A tilting head turns on two short shafts that slide in from the ends of its hinge barrel, 2,000 a year, and must come out again for repair although only a flush, plain end shows. Measured inward from the barrel's end, the head's 4 mm H7 bore is whole to 6.7 mm, a fixed bush with a 4.05 mm bore begins at 10.1 mm, and an M2 cone-point set screw (90 degree point, 0.4 mm flat) comes up from below at 3.3 mm, its tip 1.2 mm from the axis, to hold the shaft and set its angle. On one side a hardened cam presses outward on the shaft's inner end with 30 to 36 N; its upright crest, 0.5 mm wide with 45 degree flanks, rests at 11.9 mm, must be lifted 0.5 mm to let the head turn, and the forced-open head loads a shaft with up to 160 N at the bush.

The inner end carries a 90 degree V groove, 0.75 mm deep. The cam's 0.5 mm crest settles 0.5 mm into it, which gives the lift and puts the shaft's end at 12.4 mm.

A conical dimple 9.1 mm from the inner end fits the set screw's point. It lies in line with the groove, so tightening the screw also turns the V upright. Both shafts get the V although only one meets a cam: one part serves both sides.

At 3.98 mm the shaft slides in the bore by hand. Bending is small: 160 N × 4.3 mm over a section modulus of 6.2 mm³ is 111 MPa. Wear under the cam decides the material, 420 stainless, hardened and ground. It's also magnetic, so a magnet pulls the shaft out by its plain end. A tapered nose helps it into the bush.

Both ends are turned, then V and dimple milled; blackening comes last.

CAD program (CadQuery, mm):

```python
"""Hinge shaft. Journal, cam seat and end cap in one; z = 0 at the nose. Its set screw undone, it slides out of the barrel."""

import cadquery as cq

CUBE = 40
BARREL_D = 7.4
HINGE_L = CUBE
BORE_D = 4
SHAFT_D, SHAFT_L = BORE_D - 0.02, 12.4  # two stub shafts, whose heads close the barrel
SHAFT_EDGE, NOSE_L = 0.15, 0.5  # nose
VEE_DEPTH = 0.75
SET_SCREW_L = 2.5
SET_POINT = 0.4
SET_X = 16.7
BARREL_R = BARREL_D / 2
SHAFT_X = HINGE_L / 2 - SHAFT_L
DIMPLE_R = BARREL_R - SET_SCREW_L - SET_POINT / 2  # apex of the set screw's seat, from the axis


def turned(*profile):
    """A piece turned about z, from its (radius, z) corners."""
    return cq.Workplane("XZ").polyline(profile).close().revolve(360, (0, 0, 0), (0, 1, 0))


r = SHAFT_D / 2
shaft = turned((0, 0), (r - SHAFT_EDGE, 0), (r, NOSE_L), (r, SHAFT_L - SHAFT_EDGE), (r - SHAFT_EDGE, SHAFT_L), (0, SHAFT_L))
vee = (
    cq.Workplane("YZ")
    .polyline([(-VEE_DEPTH, 0), (VEE_DEPTH, 0), (0, VEE_DEPTH)])
    .close()
    .extrude(SHAFT_D, both=True)
)
dimple = cq.Solid.makeCone(0, r, r, pnt=cq.Vector(DIMPLE_R, 0, SET_X - SHAFT_X), dir=cq.Vector(1, 0, 0))

result = shaft.cut(vee).cut(cq.Workplane(obj=dimple))
```
